Air at up to 0.5 MPa pushes thick glue out of a pot through this piece and up into the outlet fitting on the tank's lid. With the lid's top face as datum, the fitting has a female M8x0.75 thread that runs from there 8 mm downwards, and the pot's flat floor lies 213.4 mm below. The pot is 133.8 mm wide inside, and as little glue as possible should stay in it. The piece comes out with the lid and is wiped clean at each change of glue. The builder needs 200 a year.

An 8 mm tube takes the M8x0.75 thread straight on its outside, so nothing has to be welded or soldered where glue could lodge. With a 1.5 mm wall, about 1 mm is left under the thread, and the bore is 5 mm.

Stock 304 tube is sawn to 211 mm and threaded over the top 10 mm, 2 mm more than the fitting's depth. Stainless stands repeated wiping and solvent. Sawing leaves sharp edges at the lower end, which could cut the hand that wipes it, so they are broken by 0.3 mm, inside and out.

The length leaves 2.4 mm above the pot's floor. Glue enters under the broken inner edge through a ring of π × 5.6 × 2.4 = 42 mm², over twice the bore's area, so the floor does not choke the flow. What stays behind is 2.4 mm over the pot's width, about 34 ml. A tube 3 mm shorter would leave 5.4 mm and about 76 ml, more than the flow calls for.

CAD program (build123d, mm):

```python
"""Dip tube, upright: z = 0 is its lower end in the pot, and its top end, z = DIP_L, lies level with the lid's top face."""

from math import hypot
from build123d import *

LEAD = 0.5  # lead-in chamfer
BREAK = 0.3  # broken edges at the lower end, which is wiped by hand


def contour(*corners, bore=False):
    """A turned outline from bottom to top as (diameter, z); a third number chamfers that corner."""
    face = 10 if bore else -10
    row = [(corners[0][0] + face, corners[0][1]), *corners, (corners[-1][0] + face, corners[-1][1])]
    points = []
    for before, (d, z, *size), after in zip(row, row[1:], row[2:]):
        for other in (before, after) if size else ():
            part = size[0] / hypot((other[0] - d) / 2, other[1] - z)
            points.append((d + (other[0] - d) * part, z + (other[1] - z) * part))
        points += [] if size else [(d, z)]
    return points


DIP_D = 8
DIP_WALL = 1.5
DIP_L = 211  # ends 2.4 above the pot's floor
DIP_OUT = contour((DIP_D, 0, BREAK), (DIP_D, DIP_L, LEAD))


def half_section(outside, inside=None):
    inside = inside or [(0, outside[0][1]), (0, outside[-1][1])]
    points = list(dict.fromkeys((d / 2, 0, z) for d, z in [*outside, *reversed(inside)]))
    return Face(Wire.make_polygon(points))


outside = DIP_OUT
inside = contour((DIP_D - 2 * DIP_WALL, 0, BREAK), (DIP_D - 2 * DIP_WALL, DIP_L), bore=True)

with BuildPart() as piece:
    revolve(half_section(outside, inside), Axis.Z)

result = piece.part
```
